On top of the vehicle's tail, a fixed ring shows between two skins, with a 0.5 mm gap on each side. Recovery lines get dragged across there and mustn't catch. We need a smooth cover over that spot, 12 a year.

The tail is a cone that narrows by 1 in 3 on its radius. Measure along its top line from the front fixing point, where the skin's radius is 194 mm. The cone begins 40 mm ahead of that point; further forward the skin bends, at a radius of 500 mm, into a straight barrel. The gaps lie at 55 and 79 mm. Under the 5 mm skin there is metal with M5 threads, 13 mm deep, at 0 and 143 mm, square to the skin. Two fins beside it sweep to within 65 mm of the centreline, so stay inside 60.

It lives in sea water down to 300 m and must fill and drain by itself. A line may pull on it with 100 N.

A line slides off a long, low hump, so the cover is half of a stretched ellipsoid. It is about 393 mm long and 80 mm wide where it meets the skin, and 35 mm high. That spans both gaps and leaves 20 mm inside the fins' limit.

Its underside must follow the cone and, at its front end, the start of the bend, and it is hollow with posts inside. Printing in PA12 makes that in one piece without a tool, which suits twelve a year. The wall is 3 mm at the sides and thicker toward the ends.

Two posts, 16 mm across, stand over the threads. Their counterbores put the screw heads 4 mm above the skin, so an M5 x 20 reaches 11 mm into the metal and nothing sticks out to snag. Two 5 mm holes, one toward each end, let air out and water through, so the sea presses equally on both sides of the wall.

CAD program (build123d, mm):

```python
"""Tail fairing. The origin lies on the hull's axis, Y runs aft and Z up; the front fixing point on the skin is at y = 3206.6, z = 194.1."""

import math
from functools import cache
from typing import NamedTuple
from build123d import *

hull_r = 232.5
skin = 5
play = 0.1  # between the fairing's underside and the skin
tail_start = 2630
cone_end, cone_end_r, cone_slope, shoulder_r = 3603, 62, 1 / 3, 500
cone_angle = math.degrees(math.atan(cone_slope))
hump_y, hump_length, hump_r, hump_sunk, hump_wall = 3340, 396, 40, 5, 3
vent_d = 5
hump_vent_ys = (3225, 3490)
cone_screw_y = 3410
tail_bulkhead_y = 3195
thruster_y = 3330
shield_z = 190
shoulder_y = cone_end - (hull_r - cone_end_r) / cone_slope - shoulder_r * math.tan(math.radians(cone_angle / 2))
CLEAR = {3: 3.4, 4: 4.5, 5: 5.5, 6: 6.6, 8: 9, 10: 11, 12: 13.5}
HEAD = {3: 5.5, 4: 7, 5: 8.5, 6: 10, 8: 13, 10: 16, 12: 18}


def cos(degrees):
    return math.cos(math.radians(degrees))


def radial(y, bearing, r=hull_r):
    """Z points away from the hull's axis, Y aft."""
    return Rot(0, bearing, 0) * Pos(0, y, r)


def lifted(places, height):
    return [place * Pos(0, 0, height) for place in places]


class Drilling(NamedTuple):
    """A hole that runs down the Z of its place, and is drawn out along its Y by slot."""
    at: Location
    d: float
    depth: float
    tap: float = 0
    tap_depth: float = 0
    pitch: float = 0
    sink: float = 0
    ream: bool = False
    flat: bool = False
    point: bool = False
    slot: float = 0


def plain(places, d, depth, **more):
    return [Drilling(place, d, depth, **more) for place in places]


def clear(places, m, depth):
    return plain(places, CLEAR[m], depth)


def counterbored(places, m, depth, seat):
    return plain(places, HEAD[m] + 2, seat, flat=True) + clear(places, m, depth)


def drill(holes, lofted=False):
    """Cuts the holes out of the part that is being built. A lofted shell is cut by spline surfaces, like its own."""
    cutters = []
    for h in holes:
        if h.tap:
            side = [(h.tap / 2, 1), (h.tap / 2, -h.tap_depth), (h.d / 2, -h.tap_depth)]
        elif h.sink:
            side = [(h.sink / 2 + 1, 1), (h.d / 2, (h.d - h.sink) / 2)]
        else:
            side = [(h.d / 2, 1)]
        corners = [(r, 0, z) for r, z in [(0, -h.depth - 0.3 * h.d * h.point), (h.d / 2, -h.depth), *side[::-1], (0, 1)]]
        half = Face(Wire.make_polygon(corners))
        if h.slot:
            end = Pos(0, h.slot / 2) * (Solid.revolve(half, 180, Axis.Z) + Solid.extrude(half, (0, -h.slot, 0)))
        cutters.append(h.at * (end + Rot(0, 0, 180) * end if h.slot else Solid.revolve(half, 360, Axis.Z)))
    add([cutter.transform_geometry(Matrix()) for cutter in cutters] if lofted else cutters, mode=Mode.SUBTRACT)


def cone_r(y, inset=0):
    return cone_end_r + (cone_end - y) * cone_slope - inset / cos(cone_angle)


def on_cone(y, bearing):
    """On the cone's skin, over the point of its inner face that lies at y."""
    return radial(y, bearing, cone_r(y, skin)) * Rot(-cone_angle, 0, 0) * Pos(0, 0, skin)


def tail_section(inset, start, end):
    """Half the tail's plan: barrel, shoulder and cone."""
    with BuildSketch() as sketch:
        with BuildLine():
            shoulder = CenterArc((hull_r - shoulder_r, shoulder_y), shoulder_r - inset, 0, cone_angle)
            Polyline(shoulder @ 1, (cone_r(end, inset), end), (0, end), (0, start), (hull_r - inset, start), shoulder @ 0)
        make_face()
    return sketch.sketch


tail_row, cone_rows = tail_bulkhead_y + 10, (thruster_y + 11, thruster_y + shield_z + 13, cone_screw_y)
hump_screws = [on_cone(y, 0) for y in (tail_row, cone_rows[0])]
hump_seat = 4  # of its screws, over the skin


@cache
def make_tail_fairing():
    place = radial(hump_y, 0, cone_r(hump_y)) * Rot(-cone_angle, 0, 0) * Pos(0, 0, -hump_sunk)
    with BuildPart() as room:
        with BuildSketch(Plane(place)):
            Ellipse(hump_r - hump_wall, hump_length / 2 - 4 * hump_wall)
            split(bisect_by=Plane.YZ)
        revolve(axis=Axis.Y.located(place))
        with Locations(*hump_screws):
            Cylinder(8, 4 * hump_r, mode=Mode.SUBTRACT)
    with BuildPart() as hump:
        with BuildSketch(Plane(place)):
            Ellipse(hump_r, hump_length / 2)
            split(bisect_by=Plane.YZ)
        revolve(axis=Axis.Y.located(place))
        add(room.part, mode=Mode.SUBTRACT)
        revolve(tail_section(-play, tail_start, cone_end), Axis.Y, mode=Mode.SUBTRACT)
        drill(counterbored(lifted(hump_screws, hump_r), 5, hump_r + 2, hump_r - hump_seat) + plain(lifted([on_cone(y, 0) for y in hump_vent_ys], hump_r), vent_d, hump_r))
    return hump.part


result = make_tail_fairing()
```
